Fixed axle for the small track rollers of an outdoor carrier. There are six in a machine, so 240 a year.

Measure from the middle of the roller. Two 5 mm side plates stand with their inner faces at 47.5 mm to each side; each has a 10.4 mm hole on the axis. At some places a hull wall lies behind the inner plate, with a 7.6 mm hole. The roller turns on two 6202 bearings (15 x 35 x 11, inner ring 21.4 mm outside), with their outer faces at 37.5 mm. A loose sleeve of 15.2 mm bore fills the 10 mm between each bearing and plate.

The axle must not turn. It should also hold the plates at their distance, and each end must come free from its own side. When the machine mounts a stone, one roller can carry half its weight: 1,420 N, or 710 N an end.

Plates, sleeves and inner rings can form one clamped stack, and the axle is shaped for that. A 19 mm collar, 53 mm long, sets the bearings apart and touches only their inner rings. The 15 mm journals are 0.008 mm over size, for a light press.

At each end a 10 mm pilot enters the plate by 4.5 mm, so that the end screw carries no shear. The axle is 104 mm long and the plates measure 105 over their outsides. The M6 screws therefore clamp the stack and not the axle. Their 10 mm heads would sink into the plate's 10.4 mm hole, so a hardened washer, 17 mm across and 3 mm thick, must lie under each. M6 also passes the hull's 7.6 mm hole.

The bearing's middle lies 18 mm from the plate's, so 710 N bend the journal with 12.8 N m, or 39 MPa. C45 bears that with a wide margin and takes clean threads. All of it is lathe work, then zinc plating against rust. The journals are masked for the plating: 8 µm of zinc would add 0.016 mm to their diameter and make the press 0.024 mm, three times what is meant. Grease keeps rust off them under the sleeves.

The model, in build123d:

```python
"""Roller axle."""

import math
from build123d import *

PITCH = {3: 0.5, 4: 0.7, 5: 0.8, 6: 1, 8: 1.25, 10: 1.5}
LEAD_IN = 0.5
PLATE_T, PLATE_GAP = 5, 95
PLATE_OUT = PLATE_GAP / 2 + PLATE_T  # from the track's middle to a plate's outer face
B6202 = (15, 35, 11, 21.4)
SLEEVE_L = 10
BEARING_OUT = PLATE_GAP / 2 - SLEEVE_L
JOURNAL_PRESS = 0.008
AXLE_COLLAR = 19
ROLLER_PILOT = 10
AXLE_L = 2 * PLATE_OUT - 1  # the end screws clamp the sleeves, not the axle
ROLLER_TAP = (6, 16, 19)


def half_section(points):
    """The half section (radius, z) of a round piece."""
    with BuildSketch(Plane.XZ) as section:
        Polygon(*points, align=None)
    return section.sketch


def both_ends(half):
    """A half section from its upper half."""
    return half + [(r, -z) for r, z in half[::-1]]


def tapped(size, deep, drilled):
    """Half section of a blind tapped hole below z = 0, from its mouth to the drill's point."""
    core = (size - PITCH[size]) / 2
    return [(size / 2, 0), (size / 2, -deep), (core, -deep), (core, -drilled), (0, -drilled - core * math.tan(math.radians(20)))]


def journal(bearing, collar, end):
    """Upper half of an axle, from its collar to the end of the bearing's seat."""
    r, shoulder = (bearing[0] + JOURNAL_PRESS) / 2, BEARING_OUT - bearing[2]
    return [(collar / 2, shoulder), (r, shoulder), (r, end - LEAD_IN), (r - LEAD_IN, end)]


def axle_end(d, start, end):
    return [(d / 2, start), (d / 2, end - LEAD_IN), (d / 2 - LEAD_IN, end)]


ROLLER_OUTSIDE = journal(B6202, AXLE_COLLAR, PLATE_GAP / 2 - 0.5) + axle_end(ROLLER_PILOT, PLATE_GAP / 2 - 0.5, AXLE_L / 2)
outside = ROLLER_OUTSIDE
tap = ROLLER_TAP

with BuildPart() as axle:
    revolve(half_section(both_ends(outside + [(r, z + AXLE_L / 2) for r, z in tapped(*tap)])), Axis.Z)

result = axle.part
```
